The stabilised camera of a small aircraft, about 45 g with its mount, floats on four of these so that the rotors don't shake the picture.

- Below: a 1.2 mm deck with a 4.6 mm hole.
- Above: the mount's plate, also 1.2 mm thick with a 4.6 mm hole, 3.9 mm over the deck.
- The rotors shake at 90 to 150 Hz. The camera should bounce well below that, at 30 Hz or less.
- The mount has 1.5 mm free on all sides and must not touch at rest.
- Fitted by hand, without glue or screws.
- 0 to 40 °C; 1,600,000 a year.

I aim for a bounce of 25 Hz. That asks for 0.045 kg × (2π × 25)² = 1.1 N/mm in all, or 0.28 N/mm for each damper. The camera then sags 0.4 mm, well inside its 1.5 mm, and in hover less than a tenth of the shake gets through.

A solid rubber post 3.9 mm high would be far too stiff. This is a hollow bellows with one fold, 8 mm across, with a 0.6 mm wall that bends instead of being squeezed. Silicone of 30 Shore A is soft enough and changes little between 0 and 40 °C. The stiffness is still to be tested.

Each end has a 4.6 mm neck between two lips 5.8 mm across, which buttons into its hole by hand. Both ends are alike, so it can't go in upside down. A pin through the mould forms the hollow, and the soft fold stretches off it.

CAD program (FreeCAD, mm):

```python
"""Damper. Hollow, of 30 Shore A, buttoned into the frame below and the carrier above. On four of them the gimbal bounces at about 25 Hz; the rotors turn at 90 to 150."""

import math
import FreeCAD as App
import Part
from FreeCAD import Vector

WALL = 1.2
DAMPER_BULB = 3.9
DAMPER_D = 8
DAMPER_NECK = 4.6
DAMPER_WALL = 0.6


def outline(plan):
    """The wire through corners (radius, z) or (radius, z, corner radius)."""
    p = [Vector(c[0], 0, c[1]) for c in plan]
    corners = []
    for k, c in enumerate(plan):
        if len(c) < 3:
            corners.append((p[k], p[k], p[k]))
            continue
        a, b = (p[k] - p[k - 1]).normalize(), (p[(k + 1) % len(p)] - p[k]).normalize()
        turn = a.getAngle(b)
        r = c[2]
        leg = r * math.tan(turn / 2)
        middle = p[k] + (b - a).normalize() * (r * (1 / math.cos(turn / 2) - 1))
        corners.append((p[k] - a * leg, middle, p[k] + b * leg))
    edges = []
    for k, (start, middle, end) in enumerate(corners):
        if (end - start).Length > 1e-6:
            edges.append(Part.Arc(start, middle, end).toShape())
        following = corners[(k + 1) % len(p)][0]
        if (following - end).Length > 1e-6:
            edges.append(Part.LineSegment(end, following).toShape())
    return Part.Wire(edges)


def turned(profile):
    """A profile of (radius, z) or (radius, z, corner radius), revolved about z."""
    return Part.Face(outline(profile)).revolve(Vector(0, 0, 0), Vector(0, 0, 1), 360)


def damper_section():
    """One fold of a bellows between two necks; z = 0 is the underside of the frame's deck."""
    neck, r, t, middle = DAMPER_NECK / 2, DAMPER_D / 2, DAMPER_WALL, WALL + DAMPER_BULB / 2
    outside = [(neck + 0.3, -0.6), (neck + 0.6, 0), (neck, 0), (neck, WALL), (neck + 0.6, WALL), (neck + 0.5, WALL + 0.4), (neck, WALL + 0.5), (neck, middle - 0.5 - t), (r, middle - 0.4 - t, 0.35 + t)]
    inside = [(neck - t, -0.6), (neck - t, middle - 0.5, 0.4), (r - t, middle - 0.4, 0.35)]
    above = lambda half: [(p[0], 2 * middle - p[1], *p[2:]) for p in half]
    return [*outside, *above(outside)[::-1], *above(inside), *inside[::-1]]


damper = turned(damper_section())

result = damper
Part.show(result)
```
